- Leads silicone, at up to 7 bar, from a turning hollow spindle to an angled tip adapter, and holds the spindle's bearings together.
- Datum: underside of the lower bearing's inner ring, depths downward.
- Spindle: 4 mm bore, male M8 × 1 thread from 2 to 9 mm.
- Inner ring: 8 mm bore, 10.6 mm outside. The ring must be clamped, and the bearing's shield and outer ring left free.
- The bearing's housing surrounds the first 1 mm with a 14 mm hole.
- Tip adapter: M5 stud 5 mm long on a 10 mm flange. The flange must seat at 30 mm, so that the tip just reaches the work table.
- Comes off with hand tools for cleaning.
- Yearly need: 300.

This piece is a nut and a pipe in one. It is turned from stainless steel 303, which stands silicone and repeated cleaning, and tapped from both ends.

The outside is 11 mm, with a 0.3 mm chamfer at the top. The clamping face is thus 10.4 mm across and bears on the 10.6 mm inner ring alone. It turns in the housing's hole with 1.5 mm to spare all round.

The M8 × 1 thread is 10.5 mm deep, 1.5 mm more than the spindle reaches, so the face tightens on the ring before the spindle can bottom. Below the thread a 7 mm recess and a short cone lead into a 4.2 mm bore, close to the spindle's 4 mm. Silicone can cure in that recess, and is picked out when the nozzle is off.

The M5 thread at the lower end is 6.5 mm deep for the 5 mm stud. Two flats 9 mm across and 7 mm long take a spanner there, and leave 2 mm of wall outside the thread.

Both threads go in with sealant. Without it, silicone under pressure would creep along them, and at the upper one into the bearing.

The model, in build123d:

```python
"""Nozzle. Screwed onto the stem, it closes the pair of bearings. M8x1 above and M5 below.

z runs upward, and the brief's datum lies at z = -38.
"""

from build123d import *

STEM_NECK = -38
STEM_THREAD = 9
STEM_SCREW = 8
NOZZLE_FLATS = 9
FLATS_L = 7
NOZZLE_D = 11
NOZZLE_END = -68
ADAPTER_THREAD = 6.5
FINE_PITCH = 1
RECESS_L = 3
DRILL_POINT = 0.3  # length of a 118 degree point, in diameters
CUT = Mode.SUBTRACT


def pm(half, about=0):
    return about - half, about + half


def block(xs, ys, zs, mode=Mode.ADD):
    with Locations((sum(xs) / 2, sum(ys) / 2, sum(zs) / 2)):
        Box(*(abs(b - a) for a, b in (xs, ys, zs)), mode=mode)


def flats(across, zs):
    """Two flats for a spanner."""
    for side in (-1, 1):
        block((side * across / 2, side * across), pm(across), zs, CUT)


STEM_END = STEM_NECK - STEM_THREAD
NOZZLE_THREAD_END = STEM_END - 1.5

top, thread, core = STEM_NECK, NOZZLE_THREAD_END, (STEM_SCREW - FINE_PITCH) / 2
with BuildPart() as nozzle:
    with BuildSketch(Plane.XZ):
        Polygon((2.5, NOZZLE_END), (NOZZLE_D / 2 - 0.5, NOZZLE_END), (NOZZLE_D / 2, NOZZLE_END + 0.5), (NOZZLE_D / 2, top - 0.3),
                (NOZZLE_D / 2 - 0.3, top), (STEM_SCREW / 2, top), (STEM_SCREW / 2, thread), (core, thread), (core, thread - RECESS_L),
                (2.1, thread - RECESS_L - 2 * DRILL_POINT * (core - 2.1)), (2.1, NOZZLE_END + ADAPTER_THREAD), (2.5, NOZZLE_END + ADAPTER_THREAD), align=None)
    revolve(axis=Axis.Z)
    flats(NOZZLE_FLATS, (NOZZLE_END, NOZZLE_END + FLATS_L))

result = nozzle.part
```
